Motor leads leave a robot's elbow housing in pairs. Each pair needs a small plate that holds its two cable glands and closes the wall behind them.

Take the centre of the pad on the housing as datum, with y along its length. The pad is flat, about 45 × 101 mm with round ends. Two M4 threads are on its centre line at y = ±43. Two 32 mm holes at y = ±23 let the leads' connectors through. The glands are M16 × 1.5, with a thread 8 mm long and 19 mm across flats, one over each hole.

The leads arrive with connectors already fitted, so plate, glands and leads go on and come off together. People will pull on the cables. It is an outside face, with dust and splashes. Each robot has two plates, so 600 a year.

The plate must cover two 32 mm holes, yet hold glands of only 16 mm. It is laser cut from 4 mm S235 and painted black.

The gland holes are tapped M16 × 1.5 in the plate itself, which gives 2.7 turns of thread. That saves a lock nut that nobody could reach once the plate is on. A 3 mm sheet would give only two turns, for cables that get pulled.

The outline is a slot shape, 44 × 100 mm, which leaves a narrow edge of the pad showing all round. The M4 holes are 20 mm from the glands' centres, so a screw's head and a gland's hexagon have room for their keys. They are 4.8 mm wide and leave 4.6 mm of metal to the plate's end. There are no bends.

Against dust and splashes, the plate is bedded on the pad in flat sealant, and so is each gland's hexagon on the plate. The screws go in with thread lock. None of this is drawn.

CAD program (CadQuery, mm):

```python
"""Gland plate."""

import cadquery as cq

CLEARANCE = {3: 3.4, 4: 4.5, 5: 5.5, 6: 6.6, 8: 9, 16: 18}


def grid(xs, ys):
    return tuple((x, y) for x in xs for y in ys)


class Bolts:
    """A set of screws: thread, length, the thickness under their heads, and their places on the joint face."""

    def __init__(self, d, length, grip, spots):
        self.d = d
        self.length = length
        self.grip = grip
        self.spots = spots


GLAND_PLATE = (44, 100)
GLAND_PITCH = 46
GLAND_THREAD = 16
GLAND_BOLTS = Bolts(4, 12, 4, grid((0,), (-43, 43)))
GLAND_SPOTS = grid((0,), (GLAND_PITCH / 2, -GLAND_PITCH / 2))


def sheet(outline, thickness, *holes):
    """A flat piece; holes are (diameter, places)."""
    piece = outline.extrude(thickness)
    for d, spots in holes:
        piece = piece.cut(cq.Workplane("XY").pushPoints(spots).circle(d / 2).extrude(thickness))
    return piece


def holes_for(bolts):
    return CLEARANCE[bolts.d] + 0.3, bolts.spots


plate = cq.Workplane("XY").slot2D(GLAND_PLATE[1], GLAND_PLATE[0], 90)

result = sheet(plate, GLAND_BOLTS.grip, holes_for(GLAND_BOLTS), (GLAND_THREAD, GLAND_SPOTS))
```
